- Carries the output angle of a robot joint back through the hollow motor shaft to an encoder.
- Datum: the rear end, on which the encoder's ring seat stops; z forward.
- Output cap, aluminium: blind bore 6 U7, z 43.3 to 50.3. It must hold at 80 °C, with no other support.
- Motor shaft: 8 mm bore, turning 101 times as fast; its 6 mm lip seal lies at z 6.8 to 8.8. The shaft is fed through it rear end first.
- Ring seat: 4.0 bore from z 0 to 3.0, hub end at z 3.3, held by an M2 screw. Its lug, z 3.3 to 4.7, has a flat side 2.35 from the axis and sets the angle.
- Distance from datum to the cap's stop: within 0.05.
- Seal drag only; grease on the front part.
- 1,000 a year.

Hardened 6 mm h6 shafting is bought ground, so the seal land and press seat need no work. Only the ends are turned, then the flat and M2 thread are cut.

In the U7 bore it is 0.011 to 0.031 mm tight. Warming by 60 K opens the aluminium by 12 × 10⁻⁶ × 60 × 6 = 0.004 mm more than the steel, so it stays fast. Hanging free for 43.3 mm, it has a stiffness of about 3 × 206,000 × 63.6/43.3³ = 480 N/mm, ample against a seal's drag.

The tail is 3.97 mm for the ring seat. In front of it a 5.6 mm collar gives the press tool a face, so the threaded tail isn't loaded. A cone from 5.6 to 6 mm opens the seal's lip as the shaft goes through. A flat on the collar, 2.3 mm from the axis, meets the lug with 0.05 mm play.

The model, in build123d:

```python
"""Return shaft. Origin: the rear end, on which the ring seat stops."""

from build123d import *

PILOT_PLAY = 0.03  # on the diameter, so that the ring seat slides on
EDGE = 0.2
LEAD = 0.3
LEAD_LONG = 0.5
INNER_SEAL = (6, 10, 2)
SHAFT_THREAD_DEPTH = 4.5
RETURN_D, RETURN_SEAT_D, COLLAR_D = INNER_SEAL[0], 4, 5.6
RETURN_LOW_Z, COLLAR_Z, RETURN_TOP_Z = 14.2, 17.7, 64.5
CONE_LOW_Z, CONE_HIGH_Z = 19.2, 20.5  # it opens the inner seal's lip
FLAT_Y = 2.3
RETURN_OUTSIDE = [
    (RETURN_SEAT_D - PILOT_PLAY, RETURN_LOW_Z, LEAD), (RETURN_SEAT_D - PILOT_PLAY, COLLAR_Z),
    (COLLAR_D, COLLAR_Z, EDGE), (COLLAR_D, CONE_LOW_Z), (RETURN_D, CONE_HIGH_Z), (RETURN_D, RETURN_TOP_Z, LEAD_LONG)]
RETURN_AXIS = [(0, RETURN_LOW_Z), (0, RETURN_TOP_Z)]


def holes_at(points, z, up=False):
    """Places for holes that start at height z and go down, or up."""
    return Locations([Location((x, y, z), (180 * up, 0, 0)) for x, y in points])


def chamfered(outside, bore):
    """The closed half section as (radius, height) corners, with its chamfers cut."""
    corners = [(Vector(c[0] / 2, c[1]), c[2] if len(c) > 2 else 0) for c in [*outside, *bore[::-1]]]
    points = []
    for k, (corner, size) in enumerate(corners):
        neighbours = corners[k - 1][0], corners[(k + 1) % len(corners)][0]
        points += [corner + (other - corner).normalized() * size for other in neighbours] if size else [corner]
    return [(p.X, p.Y) for p in points]


def half_section(outside, bore, datum=0):
    """The sketch of a turned piece whose origin lies at the height datum."""
    with BuildSketch(Plane.XZ) as sketch:
        with BuildLine():
            Polyline([(r, z - datum) for r, z in chamfered(outside, bore)], close=True)
        make_face()
    return sketch.sketch


with BuildPart() as shaft:
    revolve(half_section(RETURN_OUTSIDE, RETURN_AXIS, RETURN_LOW_Z), Axis.Z)
    with Locations((0, FLAT_Y, 0)):
        Box(RETURN_D, RETURN_D, CONE_LOW_Z - RETURN_LOW_Z, align=(Align.CENTER, Align.MIN, Align.MIN), mode=Mode.SUBTRACT)
    with holes_at([(0, 0)], 0, up=True):
        Hole(2 / 2, SHAFT_THREAD_DEPTH)

result = shaft.part
```
